A tracking camera on a laboratory robot is tilted by hand and then clamped. Its arm ends in two prongs of the action-camera pattern: 3 mm thick, rounded to 7.5 mm radius, with a hole for an M5 bolt. Provide the fixed half of that hinge. The hinge axis runs level, 15 mm above a flat deck. Two M3 screws enter the deck 2 mm ahead of the axis, 15.5 mm to each side of the middle. The deck ends 6 mm behind the axis. Camera and arm weigh under 0.1 kg, about 30 mm from the axis. They point rearward, 41° above level, and swing from there 59° down and 68° up and over. The bolt is tightened with one key, so its nut mustn't turn. The yearly need is two.

Two prongs on the arm call for three here: 3 mm thick with 3.2 mm gaps, 15.4 mm in all. The 0.2 mm of play lets the arm in, and the bolt then has to bend the prongs to grip. PETG takes that repeatedly without cracking, and I print the piece solid.

The slots go down to 3.6 mm above the deck, while the arm's rounded end comes no lower than 7.5 mm, so it swings freely. On one side a 12.5 mm collar holds a hexagonal pocket, 8.3 mm across flats and 2.5 mm deep, that keeps the M5 nut from turning.

The flange is 42 × 13 mm and 3.6 mm thick, long enough to put both M3 screws outside the prongs, where a driver reaches them. It is also the face that the part is printed on.

CAD program (FreeCAD, mm):

```python
"""Camera foot, placed as on the robot.

Ahead is +x; the deck's top is z = 187, and the hinge axis runs along y at x = -103, z = 202.
"""

import math

import FreeCAD as App
import Part
from FreeCAD import Vector

CLEAR = {2.5: 2.9, 3: 3.4, 4: 4.5, 5: 5.5, 6: 6.6}
DECK_TOP = 187
DECK_CORNER_R, DECK_CORNER_Y = (84, 101), 15.5
PRONG_T, PRONG_GAP, PRONG_R = 3, 3.2, 7.5
PRONGS_W = 3 * PRONG_T + 2 * PRONG_GAP
PIVOT_X = -103
PIVOT_Z = 202
CAMERA_FOOT_T = 3.6


def rod(d, start, end):
    way = end - start
    return Part.makeCylinder(d / 2, way.Length, start, way)


def slot(x, length, width, z, height):
    """A plate with round ends that runs along y, centred on (x, 0)."""
    r = width / 2
    y = length / 2 - r
    edges = [
        Part.LineSegment(Vector(x + r, -y, z), Vector(x + r, y, z)),
        Part.Arc(Vector(x + r, y, z), Vector(x, y + r, z), Vector(x - r, y, z)),
        Part.LineSegment(Vector(x - r, y, z), Vector(x - r, -y, z)),
        Part.Arc(Vector(x - r, -y, z), Vector(x, -y - r, z), Vector(x + r, -y, z)),
    ]
    wire = Part.Wire([e.toShape() for e in edges])
    return Part.Face(wire).extrude(Vector(0, 0, height))


def hexagon(across, start, way):
    """A hexagonal prism along y, with a corner on +x."""
    r = across / 2 / math.cos(math.pi / 6)
    points = [
        start + Vector(r * math.cos(math.radians(a)), 0, r * math.sin(math.radians(a)))
        for a in range(0, 360, 60)
    ]
    return Part.Face(Part.makePolygon(points + points[:1])).extrude(way)


CAMERA_FOOT_HOLES = [(-DECK_CORNER_R[1], y) for y in (-DECK_CORNER_Y, DECK_CORNER_Y)]


def three_prongs(x, foot, eye, slot_floor):
    """An action-camera socket that rises from foot to the bolt's axis at eye, with a pocket for an M5 nut."""
    side = -PRONGS_W / 2
    outline = Part.makePolygon([
        Vector(x - PRONG_R, side, eye),
        Vector(x - PRONG_R, side, foot),
        Vector(x + PRONG_R, side, foot),
        Vector(x + PRONG_R, side, eye),
    ])
    top = Part.Arc(
        Vector(x + PRONG_R, side, eye),
        Vector(x, side, eye + PRONG_R),
        Vector(x - PRONG_R, side, eye),
    ).toShape()
    prongs = Part.Face(Part.Wire(outline.Edges + [top])).extrude(Vector(0, PRONGS_W, 0))
    prongs = prongs.fuse(rod(12.5, Vector(x, side - 2.5, eye), Vector(x, side, eye)))

    for y in (-1, 1):
        gap = Part.makeBox(
            2 * PRONG_R + 1,
            PRONG_GAP,
            eye + PRONG_R + 1 - slot_floor,
            Vector(x - PRONG_R - 0.5, y * (PRONG_T + PRONG_GAP) / 2 - PRONG_GAP / 2, slot_floor),
        )
        prongs = prongs.cut(gap)
    prongs = prongs.cut(rod(CLEAR[5], Vector(x, -PRONGS_W, eye), Vector(x, PRONGS_W, eye)))
    return prongs.cut(hexagon(8.3, Vector(x, side, eye), Vector(0, -PRONGS_W / 2, 0)))


foot = slot(CAMERA_FOOT_HOLES[0][0] - 1, 2 * DECK_CORNER_Y + 11, 13, DECK_TOP, CAMERA_FOOT_T)
foot = foot.fuse(three_prongs(PIVOT_X, DECK_TOP, PIVOT_Z, DECK_TOP + CAMERA_FOOT_T)).removeSplitter()
for x, y in CAMERA_FOOT_HOLES:
    foot = foot.cut(Part.makeCylinder(CLEAR[3] / 2, CAMERA_FOOT_T, Vector(x, y, DECK_TOP)))

result = foot
Part.show(result)
```
